Two upright aluminium plates on a small racing aircraft must be held parallel with their inner faces 19 mm apart, and this spacer does it at two places per aircraft, 1,200 a year. At each end an M3 screw comes through the plate on the spacer's axis and reaches 8 mm past the plate's inner face. The plate's seat round the screw is 6 mm across. Owners also fix an antenna to the spacer with a cable tie up to 4 mm wide, which must not slide along it. If the aircraft lands upside down, 200 N can fall across the middle of the spacer. It lives outdoors in wet and vibration, and every gram counts.

The end faces set the 19 mm gap and clamp against the plates, so they must be square to the axis. That suits a turned piece, in 6061-T6 bar for low mass, anodised. A 6 mm diameter fills the seats.

A 2.5 mm bore runs right through, tapped M3 for 9 mm from each end, which leaves 1 mm past each screw tip. The middle is waisted to 4.5 mm over a length of 5 mm, with short slopes either side; this holds the cable tie in place and saves a little metal.

The waist is also the weakest section. With 200 N at mid-span on simple supports the moment is 200 × 19 / 4 = 950 N·mm. The threaded neck has a section modulus of 7.2 mm³, so it sees 132 MPa against a yield of about 240 MPa. The outer edges are broken by 0.2 mm.

The part in FreeCAD (millimetres):

```python
"""Standoff."""

import FreeCAD as App
import Part
from FreeCAD import Vector

THREAD_D = 3
THREAD_PITCH = 0.5
TAP_DRILL_D = THREAD_D - THREAD_PITCH
STANDOFF_L = 19                 # the gap between the plates, which takes a 19 mm micro camera
STANDOFF_D = 6
NECK_D = 4.5
NECK_L = 5
NECK_SLOPE_L = 1.5
STANDOFF_THREAD_L = 9
EDGE_BREAK = 0.2                # of the outer edges at both ends
THREAD_MOUTH_D = 3.3

end, mouth = STANDOFF_L / 2, (THREAD_MOUTH_D - THREAD_D) / 2
thread_end = end - STANDOFF_THREAD_L
upper = [Vector(x, 0, z) for x, z in (
    (NECK_D / 2, NECK_L / 2), (STANDOFF_D / 2, NECK_L / 2 + NECK_SLOPE_L),
    (STANDOFF_D / 2, end - EDGE_BREAK), (STANDOFF_D / 2 - EDGE_BREAK, end),
    (THREAD_MOUTH_D / 2, end), (THREAD_D / 2, end - mouth), (THREAD_D / 2, thread_end),
    (TAP_DRILL_D / 2, thread_end))]
lower = [Vector(p.x, 0, -p.z) for p in reversed(upper)]
profile = Part.Face(Part.makePolygon(upper + lower + upper[:1]))
standoff = profile.revolve(Vector(0, 0, 0), Vector(0, 0, 1), 360)

result = standoff
Part.show(result)
```
